- A gear reducer is bolted inside a tub wall and moves along it to tension a drive chain. This part moves with it and keeps the wall's slots watertight.
- Datum: the reducer's shaft axis, in its starting position.
- Reducer: 130 mm square flange, pilot of 80 mm diameter and 12 long, four M10 bolts on a 100 mm square.
- Travel: 2 mm back, 20 forward.
- Wall slots, all centred 9 mm forward of their starting points: one for the pilot, 102 × 80 mm; four for the bolts, 33 × 11 mm.
- The part lies between flange and wall. Paper seals it to the flange.
- Water and mud outside; it must stay tight at both ends of travel. 120 a year.

The flange is too small to cover the slots at both ends of the travel, so a larger plate goes between it and the wall, with an O-ring on the wall side.

Seen from the plate, the bolt slots reach up to 77.5 mm fore and aft, and 55.5 mm up and down. The groove runs on a rounded rectangle of 170 × 126 mm. Its inner edge lies at 82.5 and 60.5 mm, so 5 mm of wall always remains between ring and slot. The plate is 186 × 142 mm, with 5.5 mm of land outside the groove.

The groove is 5 mm wide and 3.1 deep for a 4 mm cord, which is squeezed by 0.9 mm. That leaves 2.9 mm under it in a 6 mm plate, and nearly half of the 12 mm pilot to reach into the wall.

Aluminium 6061 needs no paint, which would spoil the groove. The outline, an 80.3 mm bore and four 11 mm holes are laser-cut; only the groove is milled.

The model, in OpenSCAD:

```openscad
// Reducer slide.

$fn = 192;

PLATE = 6;
WELD_PLAY = 0.3;  // the bore over the reducer's pilot; nothing is welded here
CLEAR_M10 = 11;
REDUCER_BOLTS = 100;
REDUCER_PILOT = 80;
// length, height and corner; the O-ring stays outside the wall's slots all the way
SLIDE_PLATE = [186, 142, 21];
SLIDE_GROOVE = [170, 126, 13];
GROOVE_W = 5;
GROOVE_DEEP = 3.1;
eps = 0.01;

module rounded_rectangle(long, high, r) {
    offset(r = r)
        square([long - 2 * r, high - 2 * r], center = true);
}

module slide_blank() {
    linear_extrude(PLATE)
        difference() {
            rounded_rectangle(SLIDE_PLATE[0], SLIDE_PLATE[1], SLIDE_PLATE[2]);
            circle(d = REDUCER_PILOT + WELD_PLAY);
            for (i = [-1, 1], j = [-1, 1])
                translate([i * REDUCER_BOLTS / 2, j * REDUCER_BOLTS / 2])
                    circle(d = CLEAR_M10);
        }
}

module groove() {
    long = SLIDE_GROOVE[0];
    high = SLIDE_GROOVE[1];
    r = SLIDE_GROOVE[2];
    translate([0, 0, PLATE - GROOVE_DEEP])
        linear_extrude(GROOVE_DEEP + eps)
            difference() {
                rounded_rectangle(long + GROOVE_W, high + GROOVE_W, r + GROOVE_W / 2);
                rounded_rectangle(long - GROOVE_W, high - GROOVE_W, r - GROOVE_W / 2);
            }
}

difference() {
    slide_blank();
    groove();
}
```
